Behind a track frame's hollow beam turns the drive sprocket, and stones thrown up by it must not fly into the beam. Design the guard across the beam's rear end.

Datum: sprocket axis, x forward, z up, y outward from the frame plate's outer face; mm. The frame plate is at y 0. The beam's side wall has its outer face at y 120; it ends at x 183 and spans z -48 to 68 there. From the wall's top a 45° bevel leads up to the beam's roof, which also ends at x 183 and lies at z 87 to 92. Wall, bevel and roof are 5 mm thick; below, the beam is open. The sprocket's teeth reach a radius of 145. The rubber belt's guide lugs pass at z 108 and -108. The guard is welded to plate and beam, and should help to tie them together. Expect stones jammed between it and the teeth, mud and water. Two per machine, 300 a year.

A flat plate would stop the stones, but leave wedge-shaped pockets above and below where they collect. I bend both ends back by about 33°, so that the guard follows the sprocket. The gap to the teeth is then 33 mm at the middle and slightly more at the lips, and stones can roll on and out.

It is 5 mm S355, laser-cut and bent twice, with an inside radius of 8 mm. The width of 120 mm runs from the frame plate to the beam's outer face, so the guard can be welded to the plate along its whole inner edge and to the end of the beam's wall over about 100 mm of its outer edge, and ties the two together. The outer edges of the lips stay free. The flat part is 116 mm high and stands at the beam's end. The lips stop at z 84 and -84, which leaves 24 mm to the belt's lugs.

The bent sheet alone would not shut the top of the beam's end: the upper lip would leave a slot about 17 mm wide to the edge of the roof, and its back would lead small stones down into the beam. A strip of the same 5 mm steel, 120 mm wide and 24 mm high, therefore stands on the back of the upper lip, at x 178 to 183. It reaches from z 66 to z 90, where it overlaps the end of the roof by 3 mm, and leaves 18 mm to the belt's lugs. It is welded to the lip from the front before the guard goes on, and the seam stays behind x 183, so that the guard still lies flat against the beam. The strip's square outer corner stands past the bevel, behind the beam's end, so one form serves both tracks. Between strip and lip remains a gutter, 12 mm wide at the top. Mud and grit may fill it without harm, and water runs out at its outer end.

The part in build123d (millimetres):

```python
"""Sprocket guard."""

import math
from functools import cache
from build123d import *

TRACK_PITCH = 72
TRACK_LINKS = 33
SPROCKET_TEETH = 12
WHEEL_X = TRACK_PITCH * (TRACK_LINKS - SPROCKET_TEETH) / 4
FRAME_IN = 238
FRAME_OUT = 353
BEAM_T = 5


def eased(points, radii, closed=True):
    """A wire through points, each corner rounded by its radius."""
    points, ends, edges = [Vector(p) for p in points], [], []
    for k, (p, r) in enumerate(zip(points, radii)):
        a, b = (points[k - 1] - p).normalized(), (points[(k + 1) % len(points)] - p).normalized()
        back = r / math.tan(math.radians(a.get_angle(b)) / 2) if r else 0
        ends.append((p + a * back, p + b * back, -a))
    for k, (start, end, way) in enumerate(ends):
        if radii[k]:
            edges.append(Edge.make_tangent_arc(start, way, end))
        if (closed or k + 1 < len(ends)) and (ends[(k + 1) % len(ends)][0] - end).length > 1e-6:
            edges.append(Edge.make_line(end, ends[(k + 1) % len(ends)][0]))
    return Wire(edges)


def folded(thick, radius, inside, *facets):
    """Feature: a bent sheet. Facets are the flats of one skin, with corners (x, y, z) or (x, y, z, radius), each joined to an earlier one
    along a common edge, where it is bent. The metal lies on that side of the first facet where the point inside is."""
    corners = [[Vector(c[:3]) for c in facet] for facet in facets]
    faces = [Face(eased(points, [c[3] if len(c) > 3 else 0 for c in facet])) for points, facet in zip(corners, facets)]
    normal = faces[0].normal_at()
    inward, bends = [normal if normal.dot(Vector(inside) - corners[0][0]) > 0 else -normal], []
    flats = list(faces)
    for k in range(1, len(faces)):
        parent, (a, b) = next((j, common) for j in range(k) if len(common := [p for p in corners[k] if any((p - q).length < 1e-4 for q in corners[j])]) == 2)
        along, middle = (b - a).normalized(), (a + b) / 2
        ways = [w if faces[j].is_inside(middle + (w := faces[j].normal_at().cross(along)) * 0.5) else -w for j in (parent, k)]
        angle = 180 - ways[0].get_angle(ways[1])
        axis = ways[1].cross(ways[0]).normalized()
        inward.append(inward[parent].rotate(Axis((0, 0, 0), axis), angle))
        reach = radius + thick if inward[parent].dot(ways[1]) > 0 else -radius
        back, spans = abs(reach) * math.tan(math.radians(angle / 2)), []
        for j, way in zip((parent, k), ways):
            p, q = a - along * 3 * back, b + along * 3 * back
            flats[j] = flats[j].cut(Face(Wire.make_polygon([p - way, q - way, q + way * back, p + way * back]))).faces().sort_by(SortBy.AREA)[-1]
            ends = [(Vector(v) - a).dot(along) for v in flats[j].vertices() if abs((Vector(v) - a).dot(way) - back) < 1e-4]
            spans.append((min(ends), max(ends)))
        p, q = (a + ways[0] * back + along * s for s in (max(s[0] for s in spans), min(s[1] for s in spans)))
        edge = Face(Wire.make_polygon([p, q, q + inward[parent] * thick, p + inward[parent] * thick]))
        bends.append(Solid.revolve(edge, angle, Axis(p + inward[parent] * reach, axis)))
    for solid in [Solid.extrude(flat, way * thick) for flat, way in zip(flats, inward)] + bends:
        add(solid)


BEAM_X = (-195, 235)


@cache
def make_sprocket_guard():
    """Stands across the rear of the track beam; its lips curve round the sprocket.
    Origin: level with the sprocket's axis, 378 (WHEEL_X) forward of it, and in the middle of the guard's width, which is y 60 in the brief."""
    x, half = BEAM_X[0], (FRAME_OUT + BEAM_T - FRAME_IN) / 2
    section = [(x - 17, -84), (x, -58), (x, 58), (x - 17, 84)]
    with BuildPart() as guard:
        folded(BEAM_T, 8, (-WHEEL_X, 0, 0), *[[(a[0], half, a[1]), (a[0], -half, a[1]), (b[0], -half, b[1]), (b[0], half, b[1])] for a, b in zip(section, section[1:])])
        with Locations((x - BEAM_T / 2, 0, 76)):  # strip that shuts the slot to the beam's roof, drawn with the seam under its lower edge
            Box(BEAM_T, 2 * half, 28)
    return guard.part


result = make_sprocket_guard()
```
